A control board sits in an electrics tray with an open-sided hood on an outdoor vehicle, under a plastic cover that is held down by four screws. Spray and fine sand must not creep in under the cover's rim. The rim's underside is flat, 113 × 83 inside with 3 mm corners and 123 × 93 outside with 8 mm corners, centred on the board. The cover's feet stop on the painted tray floor and leave a gap of 2.0 mm under the rim. The cover comes off now and then for repairs, and whatever fills the gap should stay behind on the tray. Two hundred a year.

The gap is fixed by the cover's feet, so the seal only has to be soft and thicker than the gap. I choose closed-cell foam, since open cells would soak up water and pass it on. At 3 mm thick it is squeezed by a third, which takes up unevenness in the tray and the rim without bending the cover.

It is a closed frame cut in one piece from self-adhesive sheet, so there is no butt joint to leak. The 5 mm width matches the rim, with the same corner radii. The adhesive face goes on the tray, and the cover lifts off the dry face.

The model, in build123d:

```python
"""Board seal."""

import math
from typing import NamedTuple
from build123d import *

class Sheet(NamedTuple):
    """A sheet piece: the plane of its underside, its thickness, flat panel, bend radius and flanges."""
    plane: Plane
    t: float
    face: Sketch
    r: float = 0
    flanges: tuple = ()


def sin(angle):
    return math.sin(math.radians(angle))


def cos(angle):
    return math.cos(math.radians(angle))


BOARD = (110, 80)
BOARD_R = 3
COVER = (BOARD[0] + 3, BOARD[1] + 3)
SEAL_W = 5
SEAL_T = 3


def outline(corners):
    """A polygon of (x, y) or (x, y, corner radius)."""
    points, runs = [Vector(*c[:2]) for c in corners], []
    for k, corner in enumerate(corners):
        here = points[k]
        back, on = (points[k - 1] - here).normalized(), (points[(k + 1) % len(points)] - here).normalized()
        radius, half = corner[2] if len(corner) > 2 else 0, back.get_angle(on) / 2
        reach = radius * cos(half) / sin(half)
        runs.append((here + back * reach, here + (back + on).normalized() * (radius / sin(half) - radius), here + on * reach) if radius else (here,))
    edges = []
    for before, run in zip(runs[-1:] + runs, runs):
        if (run[0] - before[-1]).length > 1e-6:
            edges.append(Edge.make_line(before[-1], run[0]))
        if len(run) == 3:
            edges.append(Edge.make_three_point_arc(*run))
    face = Face(Wire(edges))
    return face if face.normal_at().Z > 0 else -face


def drill(rows):
    """Drills, taps and countersinks the piece; threads stand at their major diameter."""
    cutters = []
    for hole in rows:
        r = hole.d / 2
        mouth = [(r, 0)]
        if hole.tap:
            mouth = [(hole.tap / 2, 0), (hole.tap / 2, hole.tap_depth), (r, hole.tap_depth)]
        if hole.sink:
            mouth = [(hole.sink / 2, 0), (r, hole.sink / 2 - r)]
        shape = outline([(0, 0), *mouth, (r, hole.depth), (0, hole.depth + (0 if hole.flat else 0.6 * r))])
        cutters.append(Plane(hole.at, z_dir=hole.along).location * Solid.revolve(Plane.XZ * shape, 360, Axis.Z))
    if cutters:
        add(cutters, mode=Mode.SUBTRACT)


def fold(plane, face, flanges, t, r):
    """Adds a panel, and bend by bend the panels that hang on it."""
    extrude(plane * face, amount=t, dir=plane.z_dir)
    for flange in flanges:
        start, end = plane.from_local_coords(flange.start), plane.from_local_coords(flange.end)
        edge = Plane(start, x_dir=end - start, z_dir=plane.z_dir)
        axis = Axis(start + plane.z_dir * (t + r if flange.angle > 0 else -r), edge.x_dir * math.copysign(1, flange.angle))
        revolve(Face(Wire.make_polygon([start, end, end + plane.z_dir * t, start + plane.z_dir * t])), axis, abs(flange.angle))
        origin, normal = axis.position + (start - axis.position).rotate(Axis((0, 0, 0), axis.direction), abs(flange.angle)), plane.z_dir.rotate(Axis((0, 0, 0), axis.direction), abs(flange.angle))
        fold(Plane(origin, x_dir=edge.x_dir, z_dir=normal), flange.face, flange.flanges, t, r)


def cut_edges(part, t):
    """The edges where a sheet's outline and its openings meet its two faces; round holes are left out."""
    narrow = [face for face in part.faces() if face.area < t * face.outer_wire().length / 2 and not any(edge.is_closed for edge in face.edges())]
    edges = [edge for face in narrow if any(abs(line.length - t) < 1e-4 for line in face.edges().filter_by(GeomType.LINE)) for edge in face.edges()]
    return [edge for edge in edges if edges.count(edge) == 1]


def board_seal_sheet():
    with BuildSketch() as seal:
        RectangleRounded(COVER[0] + 2 * SEAL_W, COVER[1] + 2 * SEAL_W, BOARD_R + SEAL_W)
        RectangleRounded(*COVER, BOARD_R, mode=Mode.SUBTRACT)
    return Sheet(Plane.XY, SEAL_T, seal.sketch)


sheet = board_seal_sheet()
rows = ()
side = 1
edge = 0

with BuildPart() as part:
    fold(sheet.plane, sheet.face, sheet.flanges, sheet.t, sheet.r)
    if edge:
        chamfer(cut_edges(part.part, sheet.t), edge)
    drill(rows)
    if side < 0:
        mirror(about=Plane.XZ, mode=Mode.REPLACE)

result = part.part
```
